Datum: centre of the floor, x right, y rearward, z up, in mm. This part closes a dome-shaped cat toy from below and carries its inside. It meets:
- Hood: inner radius 72.9 at its rim (z 3); four 4.6 bosses, tips at (±47, ±41, 44), for 2.3 screws from below; openings 74 wide and 14 high front and rear, 54 by 53 at the sides.
- Hood's panel: edges at z 25, radius 58.6 to 60.6. A landing cat puts 100 N on it.
- Circuit board, fixed in the hood: y −39 to −40.6, lower edge z 38.
- Drive: feet at (±25.1, 21.4) and (0, −18), z 41; motor's end at (−9.7, 9.7, 37).
- Three LR6 cells along x, 15.5 apart, 57 over their contact plates.
- Door: 75 × 48.8 × 1.8, from x −36, where two tongues, 7 wide and 2.5 long, hook in at y ±14. M2.5 screw at x 34.5, in a brass heat-set insert, 4 long, for a 3.2 hole.
- Four stick-on pads, 5.5 wide, radius 70.2.

50,000 a year.

One part has to hold cells, drive and hood in place, so I mould it in ABS. Every pocket opens straight down or up, and bosses and ribs rise upward, so it leaves a plain two-part mould.

A 2 mm skin follows the hood's openings. The battery box stands on it, and its roof carries the drive's three bosses. The motor's saddle ends 0.3 mm under the motor.

Four screw towers have wells from below. Each top has a tapered seat, 1 mm deep, that centres a boss of the hood.

Four ribs, 1.2 mm thick, stand 0.1 mm under the panel's edges. They take a landing at 100 / (4 × 1.2 × 2) = 10.4 MPa.

The hood's bosses are symmetrical, so it could go on back to front. A baulk at the rear, with its top at z 46, then meets the board's lower edge and holds the hood 8 mm up.

The pads lie in recesses and stand 0.5 mm proud.

CAD program (FreeCAD, mm):

```python
"""Base."""

import math
import FreeCAD as App
import Part
from FreeCAD import Vector


def sin(degrees):
    return math.sin(math.radians(degrees))


def cos(degrees):
    return math.cos(math.radians(degrees))


def tan(degrees):
    return math.tan(math.radians(degrees))


def polar(radius, degrees, about=(0, 0)):
    return about[0] + radius * cos(degrees), about[1] + radius * sin(degrees)


WALL = 2
THIN_WALL = 1.6  # inner housings
RIB = 1.2
DRAFT = 1
FINE_DRAFT = 0.5  # ribs and bores
SEAM = 0.15  # between two mouldings
BOSS_D, PILOT_D, PILOT_DEPTH, CLEAR_D = 4.6, 1.8, 7.5, 2.7
WELL_D, SPIGOT_DEPTH = 5.4, 1  # room for a screw's head; a boss's way into its seat
FOOT_R = 75
SKIRT_H, SKIRT_DRAFT = 20, 1.5
DOME_ARC = 80
RIM_Z = 3
ARC_R = FOOT_R - SKIRT_H * tan(SKIRT_DRAFT) - DOME_ARC * cos(SKIRT_DRAFT)
ARC_Z = SKIRT_H - DOME_ARC * sin(SKIRT_DRAFT)
DECK_Z = 14  # top of the low arches
ARCH_HALF, ARCH_SLOPE, ARCH_R = 37, 52, 20
SIDE_HALF, SIDE_TOP, SIDE_DRAFT = 27, 53, 5
NICHE_R = 55  # back of the finger niches behind the side arches
TOWER_X, TOWER_Y, TOWER_Z = 47, 41, 44  # where base and shell are screwed together
TOWERS = [(sx * TOWER_X, sy * TOWER_Y) for sx in (-1, 1) for sy in (-1, 1)]
BALL_R = 60
BALL_Z = 35
BAND_Z = 25
BOARD_H = 28
BOARD_T = 1.6
BOARD_Y, BOARD_Z = -39, 52  # its back and its middle
BOARD_FOOT = BOARD_Z - BOARD_H / 2
FORK_X, FORK_H = 12, 2.5
BAULK_Z = BOARD_FOOT + 8  # a hood that is put on back to front stands 8 mm proud
SOLE_Z, LIP_Z = 0.5, 7
GATE_FLAT_Y = 71.8  # keeps the gate's stub clear of the shell
PAD_R, PAD_W, PAD_SPAN, PAD_T = 70.2, 5.5, 22, 1.5
PAD_ANGLE = math.degrees(math.atan2(TOWER_Y, TOWER_X))
PAD_ANGLES = (PAD_ANGLE, 180 - PAD_ANGLE, 180 + PAD_ANGLE, -PAD_ANGLE)
DOOR_X, DOOR_HALF, DOOR_T, DOOR_PLAY = (-36, 39), 24.4, 1.8, 0.2
LEDGE_Z = DECK_Z + DOOR_T
TONGUE_Y = 14
TONGUE_W = 7
TONGUE_L = 2.5
FRAME_Z = LEDGE_Z + DOOR_T
DOOR_SCREW_X = 34.5
INSERT_D = 3.5
INSERT_HOLE = 3.2
INSERT_DEPTH = 5.5
CELL_PITCH = 15.5
BAY_X, BAY_Y, BAY_H = 28.5, 23.2, 14.9
CELL_Z = LEDGE_Z + BAY_H / 2
ROOF_Z = LEDGE_Z + BAY_H + THIN_WALL
CONTACT_T = 0.5
CONTACT_W = 11.5
LINK_W = CONTACT_W + CELL_PITCH
TAB_W = 3
WIRE_D, CLIP_X, CLIP_Y, CLIP_H = 1.2, 22, -4, 7
MODULE = 0.5
PINION_TEETH = 10
WHEEL_TEETH = 45
CENTRES = MODULE * (PINION_TEETH + WHEEL_TEETH) / 2  # between two gear axes of the drive; places its motor and feet
SPREAD = CENTRES * cos(45)
BOX_AT = (0, SPREAD)
MOTOR_AT = polar(SPREAD, 180, BOX_AT)
MOTOR_Z = 62  # the motor's front, under the gearbox's floor
MOTOR_L = 25
END_PLAY = 0.3
LEG_R, LEG_ANGLES, LEG_Z = 27.7, (25, 155, 270), 41
LEGS = [polar(LEG_R, angle, BOX_AT) for angle in LEG_ANGLES]
ORIGIN, UP = Vector(0, 0, 0), Vector(0, 0, 1)


def taper(d, root, tip, draft=FINE_DRAFT):
    """A round boss, or the hole of a core pin, along z: d across at its tip and wider toward its root."""
    length = abs(tip - root)
    return Part.makeCone(d / 2 + length * tan(draft), d / 2, length, Vector(0, 0, root), Vector(0, 0, tip - root))


def slab(xs, ys, root, tip, draft=FINE_DRAFT):
    """A rib or pocket along z that spans xs and ys at its tip and is wider toward its root."""
    (x0, x1), (y0, y1) = sorted(xs), sorted(ys)
    rims = []
    for z, g in ((root, abs(tip - root) * tan(draft)), (tip, 0)):
        corners = [Vector(x0 - g, y0 - g, z), Vector(x1 + g, y0 - g, z), Vector(x1 + g, y1 + g, z), Vector(x0 - g, y1 + g, z)]
        rims.append(Part.makePolygon(corners + corners[:1]))
    return Part.makeLoft(rims, True, True)


def about(middle, width):
    return middle - width / 2, middle + width / 2


def placed(shape, places):
    """Copies of a shape at points in the xy plane."""
    return [shape.translated(Vector(x, y, 0)) for x, y in places]


def spun(shapes, angles):
    """Copies of some shapes, turned about z."""
    return [shape.rotated(ORIGIN, UP, angle) for angle in angles for shape in shapes]


def turned(*points):
    """A solid of revolution about z from its half section."""
    corners = [Vector(x, 0, z) for x, z in points]
    return Part.Face(Part.makePolygon(corners + corners[:1])).revolve(ORIGIN, UP, 360)


def dome_r(z, inset=0):
    if z < SKIRT_H - inset * sin(SKIRT_DRAFT):
        return FOOT_R - z * tan(SKIRT_DRAFT) - inset / cos(SKIRT_DRAFT)
    return ARC_R + math.sqrt((DOME_ARC - inset) ** 2 - (z - ARC_Z) ** 2)


def dome(inset=0, floor=0):
    knee_z, top_z = SKIRT_H - inset * sin(SKIRT_DRAFT), BALL_Z + BALL_R - 5
    knee, middle, top = (Vector(dome_r(z, inset), 0, z) for z in (knee_z, (knee_z + top_z) / 2, top_z))
    lines = Part.makePolygon([top, Vector(0, 0, top_z), Vector(0, 0, floor), Vector(dome_r(floor, inset), 0, floor), knee])
    section = Part.Wire(lines.Edges + [Part.Arc(knee, middle, top).toShape()])
    # The seam lies at a corner, between the arches
    return Part.Face(section).revolve(ORIGIN, UP, 360).rotated(ORIGIN, UP, 45)


def front_arch(grow=0):
    """The low arch, from the front through to the rear."""
    half = ARCH_HALF + grow / sin(ARCH_SLOPE)
    corners = [Vector(side * (half - z / tan(ARCH_SLOPE)), -2 * FOOT_R, z)
               for side, z in ((-1, -2), (1, -2), (1, DECK_Z + grow), (-1, DECK_Z + grow))]
    arch = Part.Face(Part.makePolygon(corners + corners[:1])).extrude(Vector(0, 4 * FOOT_R, 0))
    shoulders = [e for e in arch.Edges if e.Length > 2 * FOOT_R and e.CenterOfMass.z > 0]
    return arch.makeFillet(ARCH_R + grow, shoulders)


def side_arch(grow=0):
    """The tall arch, from side to side."""
    r = (SIDE_HALF - SIDE_TOP * tan(SIDE_DRAFT)) / tan(45 - SIDE_DRAFT / 2)
    y, z = polar(r + grow, SIDE_DRAFT, (0, SIDE_TOP - r))
    foot = y + (z + 2) * tan(SIDE_DRAFT)
    x = -2 * FOOT_R
    left, right = Vector(x, -y, z), Vector(x, y, z)
    lines = Part.makePolygon([left, Vector(x, -foot, -2), Vector(x, foot, -2), right])
    crown = Part.Arc(right, Vector(x, 0, SIDE_TOP + grow), left).toShape()
    return Part.Face(Part.Wire(lines.Edges + [crown])).extrude(Vector(4 * FOOT_R, 0, 0))


def underside(grow=0):
    """The room under the base: the crossing arches, and a niche at each side."""
    # The core's seam is turned away from the niches
    core = taper(2 * (NICHE_R - grow), SIDE_TOP + 10, DECK_Z + grow, SKIRT_DRAFT).rotated(ORIGIN, UP, 90)
    return side_arch(grow).cut(core).fuse(front_arch(grow)).removeSplitter()


def pad_outline(grow=0):
    r, a = PAD_W / 2 + grow, PAD_SPAN / 2
    arcs = [
        (polar(PAD_R + r, -a), (PAD_R + r, 0), polar(PAD_R + r, a)),
        (polar(PAD_R + r, a), polar(r, a + 90, polar(PAD_R, a)), polar(PAD_R - r, a)),
        (polar(PAD_R - r, a), (PAD_R - r, 0), polar(PAD_R - r, -a)),
        (polar(PAD_R - r, -a), polar(r, -a - 90, polar(PAD_R, -a)), polar(PAD_R + r, -a)),
    ]
    return Part.Face(Part.Wire([Part.Arc(*[Vector(x, y, 0) for x, y in arc]).toShape() for arc in arcs]))


def base_pockets():
    """All that is hollowed from below: door recess, battery bay, screw wells and pad recesses."""
    top, lips = LEDGE_Z + BAY_H, BAY_X - CONTACT_T - 0.2
    pockets = slab((DOOR_X[0] - DOOR_PLAY, DOOR_X[1] + DOOR_PLAY), about(0, 2 * (DOOR_HALF + DOOR_PLAY)), DECK_Z - 1, LEDGE_Z, DRAFT)
    pockets = pockets.fuse(slab(about(0, 2 * (lips - RIB)), about(0, 2 * BAY_Y), DECK_Z, top))
    for y, width in ((-CELL_PITCH / 2, LINK_W), (CELL_PITCH, CONTACT_W)):
        for contact in (
            slab((lips - 2, BAY_X - 0.1), about(y, width - 2.4), DECK_Z, top),
            slab((lips, BAY_X), about(y, width + 0.2), DECK_Z, top),
            slab((BAY_X - RIB, BAY_X - 0.02), about(y, TAB_W + 0.4), top - 1, ROOF_Z),
        ):
            pockets = pockets.fuse(spun([contact], (0, 180)))
    pockets = pockets.cut(spun([slab(about(0, 40), about(CELL_PITCH / 2, 1), top + 1, CELL_Z + 1)], (0, 180)))
    pockets = pockets.fuse(Part.makeCylinder(INSERT_HOLE / 2, DOOR_T + INSERT_DEPTH, Vector(DOOR_SCREW_X, 0, DECK_Z)))
    pockets = pockets.fuse(placed(taper(WELL_D, -1, TOWER_Z - WALL, DRAFT), TOWERS))
    pockets = pockets.fuse(spun([pad_outline(0.2).extrude(Vector(0, 0, PAD_T))], PAD_ANGLES))
    return pockets.removeSplitter()


sole, lip = RIM_Z - SEAM, dome_r(LIP_Z, WALL + SEAM)
deck, panel_y = DECK_Z + 1, math.sqrt((BALL_R - WALL) ** 2 - FORK_X ** 2)
base = underside(WALL).common(dome(WALL + 2 * SEAM, floor=SOLE_Z + 1))
base = base.cut(slab(about(0, 30), (GATE_FLAT_Y, FOOT_R), 2 * DECK_Z, DECK_Z - 1, DRAFT))
base = base.fuse(turned((0, SOLE_Z), (dome_r(SOLE_Z), SOLE_Z), (dome_r(sole), sole), (dome_r(sole, WALL + SEAM), sole), (lip, LIP_Z),
                        (lip - 0.5, LIP_Z + 1), (lip - 1.4, LIP_Z + 1), (lip - 1.5, sole), (0, sole)))

# Screw towers, each with a seat for a boss of the shell
base = base.fuse(placed(taper(WELL_D + 2 * THIN_WALL, SOLE_Z + 1, TOWER_Z + SPIGOT_DEPTH, DRAFT), TOWERS))
base = base.cut(placed(taper(BOSS_D + 0.4, TOWER_Z + 2, TOWER_Z, 10), TOWERS))
base = base.cut(placed(taper(CLEAR_D, TOWER_Z + 1, TOWER_Z - WALL - 1), TOWERS))

# Door frame with windows for the tongues, battery box and the insert's boss
base = base.fuse(slab((DOOR_X[0] - WALL, DOOR_X[1] + WALL), about(0, 2 * (DOOR_HALF + WALL)), deck, FRAME_Z, DRAFT))
for y in (-TONGUE_Y, TONGUE_Y):
    base = base.cut(slab((DOOR_X[0] - TONGUE_L - 1, DOOR_X[0] + 4.5), about(y, TONGUE_W + 1), FRAME_Z + 1, LEDGE_Z, DRAFT))
base = base.fuse(slab(about(0, 2 * (BAY_X + THIN_WALL)), about(0, 2 * (BAY_Y + THIN_WALL)), deck, ROOF_Z))
base = base.fuse(slab((BAY_X, DOOR_SCREW_X), about(0, WALL), deck, LEDGE_Z + INSERT_DEPTH))
base = base.fuse(placed(taper(2 * INSERT_D, deck, LEDGE_Z + INSERT_DEPTH + RIB, DRAFT), [(DOOR_SCREW_X, 0)]))

# On the battery box: bosses for the gearbox, the motor's saddle and two wire clips
base = base.fuse(placed(taper(BOSS_D, ROOF_Z - 1, LEG_Z), LEGS))
base = base.cut(placed(taper(PILOT_D - 0.1, LEG_Z + 1, LEG_Z - PILOT_DEPTH), LEGS))
for side in (-1, 1):
    base = base.fuse(slab(about(MOTOR_AT[0], 7), about(MOTOR_AT[1] + side * 5.2, RIB), ROOF_Z - 1, MOTOR_Z - MOTOR_L - END_PLAY))
    base = base.fuse(slab(about(side * CLIP_X, 5), about(CLIP_Y, RIB), ROOF_Z - 1, ROOF_Z + CLIP_H))
    base = base.cut(slab(about(side * CLIP_X, WIRE_D + 0.2), about(CLIP_Y, 3), ROOF_Z + CLIP_H + 1, ROOF_Z + 2))

# Forks under the board, and stepped ribs that back and carry the panel's lower edges
for x in (-FORK_X, FORK_X):
    base = base.fuse(slab(about(x, RIB), about(BOARD_Y - BOARD_T / 2, 7.5), deck, BOARD_FOOT + FORK_H))
    base = base.cut(slab(about(x, 3), about(BOARD_Y - BOARD_T / 2, BOARD_T + 0.6), BOARD_FOOT + FORK_H + 1, BOARD_FOOT - 0.3, 25))
    base = base.fuse(slab(about(x, RIB), (-panel_y + 0.2, BOARD_Y - 1), deck, BAND_Z + 2))
    base = base.fuse(slab(about(x, RIB), (panel_y - 0.2, panel_y - 8), deck, BAND_Z + 2))
    for side in (-1, 1):
        base = base.fuse(slab(about(x, RIB), (side * (panel_y - 1), side * (panel_y + WALL + 0.6)), deck, BAND_Z - 0.1))

# A baulk at the rear meets the board if the hood comes back to front
base = base.fuse(slab(about(FORK_X, RIB), (-BOARD_Y - 2, panel_y - 7), deck, BAULK_Z))
base = base.cut(underside())
base = base.cut(base_pockets())

result = base.removeSplitter()
Part.show(result)
```
